- A drone's spray lance runs under its battery box. Two bearers further back carry it; this part steadies it at the box's front edge.
- Lance: carbon tube, 20 mm outside and 17 inside. It slides in from the front, may not be drilled here, and must come out again with hand tools.
- Datum: the lance's axis. The underside of the box floor lies 27.5 mm above it. The floor is 1.5 mm sheet with two 4.5 mm holes, 8 mm to each side of the axis.
- M4 screws come down through them and reach 6.5 mm below the floor.
- Worst load: a jet spike with the nozzle turned pushes the lance sideways here with up to 280 N, if nothing gives.
- Spray and detergent; 120 a year.

At 120 a year, with one bore and one flat face, this is a milled piece of 6061-T6, anodised.

A 27 mm ring runs up into a block of the same width that ends flat under the floor. The side load acts 27.5 mm below that face: 280 × 27.5 = 7,700 N mm, or about 480 N as a couple on the two screws, 16 mm apart. Their M4 threads are blind and 8.5 mm deep. They end above the bore, so no screw can touch the tube.

The ring is 16 mm long. A 1.5 mm slit at the side, pinched by an M3 screw 17 mm from the axis, grips the tube without a hole. The screw's head faces down, where a key reaches it with the box in place. A half-millimetre chamfer at the bore's front end leads the lance in, and inside corners keep the cutter's 3.2 mm radius.

The model, in build123d:

```python
"""Lance clamp. It steadies the lance at the box's front edge."""

import math
from build123d import *

PITCH = {2: 0.4, 3: 0.5, 4: 0.7, 5: 0.8, 6: 1.0, 8: 1.25}
CLEAR = {2: 2.4, 3: 3.4, 4: 4.5, 5: 5.5, 6: 6.6, 8: 8.4}
LEAD_IN = 0.5
TUBE_D = 20
SLIT = 1.5
PLATE_T = 1.5
M4_DEPTH = 8.5
PINCH_EAR = 6
FLOOR_Z = 395
LANCE_Z = 366
LANCE_CLAMP_L = 16
LANCE_CLAMP_HOLE_X = 8
COLLAR_D = 27
LANCE_PINCH_X = 17
X, Y, Z = Vector(1, 0, 0), Vector(0, 1, 0), Vector(0, 0, 1)
ADD = Mode.ADD
CUT = Mode.SUBTRACT
ACROSS = {"x": Plane.YZ, "y": Plane.XZ, "z": Plane.XY}


def spun(x, y, angle):
    """A point of the plane, turned about the origin."""
    c, s = math.cos(math.radians(angle)), math.sin(math.radians(angle))
    return x * c - y * s, x * s + y * c


def pad(sketch, along, start, end, mode=ADD, draft=0):
    """Extrudes a sketch between two coordinates, narrowing by the draft. The sketch's own x and y are the two other axes, in alphabetical order."""
    plane = ACROSS[along].offset(-start if along == "y" else start)
    extrude(plane.location * sketch, end - start, dir={"x": X, "y": Y, "z": Z}[along], taper=draft, mode=mode)


def prism(points, along, start, end, r=0, mode=ADD, draft=0):
    with BuildSketch() as outline:
        Polygon(*points, align=None)
        if r:
            fillet(outline.vertices(), r)
    pad(outline.sketch, along, start, end, mode, draft)


def block(x, y, z, r=0, along="z", mode=ADD, draft=0):
    """A box between pairs of coordinates (one number: that wide, centred), with its edges along one axis rounded."""
    spans = {k: sorted(v) if isinstance(v, tuple) else (-v / 2, v / 2) for k, v in zip("xyz", (x, y, z))}
    (u0, u1), (v0, v1) = (span for k, span in spans.items() if k != along)
    prism([(u0, v0), (u1, v0), (u1, v1), (u0, v1)], along, *spans[along], r, mode, draft)


def rod(at, along, d, length, mode=ADD):
    with BuildSketch(Plane(at, z_dir=along)) as section:
        Circle(d / 2)
    extrude(section.sketch, length, mode=mode)


def turned(profile, at=(0, 0, 0), along=Z, mode=ADD):
    """Revolves a profile of (radius, height) about an axis."""
    plane = Plane(at, z_dir=along)
    with BuildSketch(Plane(at, x_dir=plane.x_dir, z_dir=-plane.y_dir)) as section:
        Polygon(*profile, align=None)
    revolve(section.sketch, Axis(at, along), mode=mode)


def hole(at, along, d, depth, lead_in=0):
    if lead_in:
        turned([(0, 0), (d / 2 + lead_in, 0), (d / 2, lead_in), (d / 2, depth), (0, depth)], at, along, CUT)
    else:
        rod(at, along, d, depth, CUT)


def tapped(at, along, m, depth):
    """A blind thread, with its core hole three pitches deeper."""
    core, end = (m - PITCH[m]) / 2, depth + 3 * PITCH[m]
    turned([(0, 0), (m / 2, 0), (m / 2, depth), (core, depth), (core, end), (0, end + 0.6 * core)], at, along, CUT)


def blend(sketch, r):
    """Rounds the inside corners of a sketch, as a mill leaves them."""
    face = Face(sketch.faces()[0].outer_wire())
    inside = [v for v in face.vertices() if sum(face.is_inside(Vector(v) + Vector(*spun(0.05, 0, a + 5))) for a in range(0, 360, 10)) > 19]
    fillet([v for v in sketch.vertices() if any((Vector(v) - Vector(w)).length < 1e-4 for w in inside)], r)


FLOOR_UNDER = FLOOR_Z - PLATE_T

top = FLOOR_UNDER - LANCE_Z
with BuildPart() as clamp:
    with BuildSketch() as section:
        Circle(COLLAR_D / 2)
        Polygon((-COLLAR_D / 2, 0), (0, 0), (0, -PINCH_EAR), (LANCE_PINCH_X + 4, -PINCH_EAR), (LANCE_PINCH_X + 4, PINCH_EAR + 1), (COLLAR_D / 2, PINCH_EAR + 1),
                (COLLAR_D / 2, top), (-COLLAR_D / 2, top), align=None)
        blend(section, 3.2)
    pad(section.sketch, "y", -LANCE_CLAMP_L / 2, LANCE_CLAMP_L / 2)
    hole((0, -LANCE_CLAMP_L / 2, 0), Y, TUBE_D, LANCE_CLAMP_L, LEAD_IN)
    block((5, 25), LANCE_CLAMP_L, SLIT, mode=CUT)
    hole((LANCE_PINCH_X, 0, 0), -Z, CLEAR[3], 10)
    hole((LANCE_PINCH_X, 0, 0), Z, 3, 10)
    for s in (-1, 1):
        tapped((s * LANCE_CLAMP_HOLE_X, 0, top), -Z, 4, M4_DEPTH)

result = clamp.part
```
